One sheet of the toothed rotor in a stepper motor with 1.8° steps.

- The rotor has two halves, each 11.5 mm long, with an axially magnetised ring between them. One half's teeth must stand half a tooth pitch from the other's.
- The stator's bore is 22.12 mm. Its teeth are spaced at fifty to the turn, with gaps 0.82 mm wide. The air gap should be 0.06 mm a side.
- The shaft is 5.376 mm across, with a flat 2.52 mm from its axis. The sheets are bonded to it, and the adhesive needs about 0.01 mm a side.
- The field changes at every step, up to 1,200 rpm.
- 69,000 sheets a year. A single shape for both halves is wanted.

Fifty teeth give 200 full steps a turn. I stamp the sheet from 0.5 mm M400-50A electrical steel, since thin sheets keep eddy currents down. At 69,000 a year, a compound die pays its way. It cuts bore and teeth in one stroke, so they run true to each other.

The outside is 22 mm, ground once the stack is bonded, because loose sheets would not hold a 0.06 mm air gap. The tooth gaps are 0.82 mm wide, like the stator's, and 0.45 mm deep.

The teeth are turned a quarter pitch, 1.8°, from the bore's flat. Turn a sheet over and they stand a quarter pitch the other way. The two halves then differ by half a pitch, from one die. The bore is 5.4 mm with its flat at 2.532 mm, which leaves 0.012 mm a side for adhesive. In that play the flat alone would let a sheet turn about 0.75° either way, nearly half a step. So a blade in the tooth gaps, stepped by half a pitch between the halves, lines up the teeth while the stack is bonded.

The model, in CadQuery:

```python
"""Rotor lamination. The teeth stand a quarter pitch off the flat, so that a half which is turned over stands half a pitch off the other."""

import cadquery as cq

SHEET_T = 0.5
ROTOR_D = 22
ROTOR_TEETH = 50
TOOTH_GAP, TOOTH_DEPTH = 0.82, 0.45
ROTOR_BORE, ROTOR_PLAY = 5.4, 0.012  # the play is a side's, for the adhesive
SHAFT_FLAT = 2.52  # clocks the rotor

gaps = (
    cq.Workplane("XY")
    .polarArray(ROTOR_D / 2, 90 / ROTOR_TEETH, 360, ROTOR_TEETH)
    .rect(2 * TOOTH_DEPTH, TOOTH_GAP)
    .extrude(SHEET_T)
)

flat = (
    cq.Workplane("XY")
    .box(1, ROTOR_BORE, SHEET_T, centered=(False, True, False))
    .translate((SHAFT_FLAT + ROTOR_PLAY, 0, 0))
)
bore = cq.Workplane("XY").circle(ROTOR_BORE / 2).extrude(SHEET_T).cut(flat)

result = cq.Workplane("XY").circle(ROTOR_D / 2).extrude(SHEET_T).cut(gaps).cut(bore)
```
